At each large joint of a robot arm an aluminium flange, 117 mm across, turns in front of the housing's mouth at up to 180°/s. The seam between them is 0.5 mm wide. Dust and small chips must not get through it to the gear behind, and nothing may add noticeable friction or need grease.

Your piece sits in the housing. From the mouth inward there is a recess, 112 mm in diameter and 3 mm deep, whose floor has a 110 mm opening. The gear's turning part inside is 85 mm across. Screw heads start 2.5 mm below the recess floor, and they are tightened before your piece goes in. The flange then closes the joint. Three joints an arm, 150 pieces a year.

A lip seal would drag all the time, so I narrow the seam instead, with a ring that may touch without harm. PTFE slides dry on aluminium; at the rim the speed is only 0.056 × π = 0.18 m/s.

In a joint that is true to the drawing the ring is 3.4 mm long, as the program has it, in a recess 3 mm deep. It stands 0.4 mm proud and leaves 0.1 mm to the flange, which also keeps it from falling out. Outside it measures 111.96 mm, a sliding fit at room temperature, and it rests on the 1 mm step at the recess floor. For every 10 °C of warming PTFE grows about 0.1 mm more than the housing across this diameter, so in a warm joint the ring sits tight, which does no harm.

One length doesn't suit every joint. Housing and gear can stray by 0.2 mm in length, and the flange could then pinch a ring of 3.4 mm by 0.1 mm and drag on it. So I have each ring parted off at 3.6 mm and faced to suit its joint: before the flange goes on, measure from the gear's turning face, which the flange is screwed to, down to the recess floor (3.5 mm by the drawing, 3.3 to 3.7 mm in fact), and make the ring 0.1 mm shorter than that. It ends up 3.2 to 3.6 mm long, and the flange runs clear of it in every joint.

The bore is 106 mm. That makes the face 3 mm wide, a long way for dust through a 0.1 mm gap, and stays well clear of the gear.

It is a plain ring without grooves or screws, turned from tube, parted off and faced to length.

The part in OpenSCAD (millimetres):

```openscad
// Large slide ring. z runs inward along the joint's axis: the housing's mouth lies at z = -62, the recess floor at -59.

$fn = 360;

PLAY = 0.02;  // on the radius of a pilot

mouth = -62;
gear_r = 55;
out = mouth - 0.5;  // the gear's output face

module ring(inner, outer, z0, z1) {
    rotate_extrude()
        translate([inner, z0])
            square([outer - inner, z1 - z0]);
}

// As fitted in a joint that is true to size. The ring is parted off 0.2 longer, and faced to 0.1 less than the room measured in its joint.
module slide_ring() {
    ring(gear_r - 2, gear_r + 1 - PLAY, out + 0.1, mouth + 3);
}

slide_ring();
```
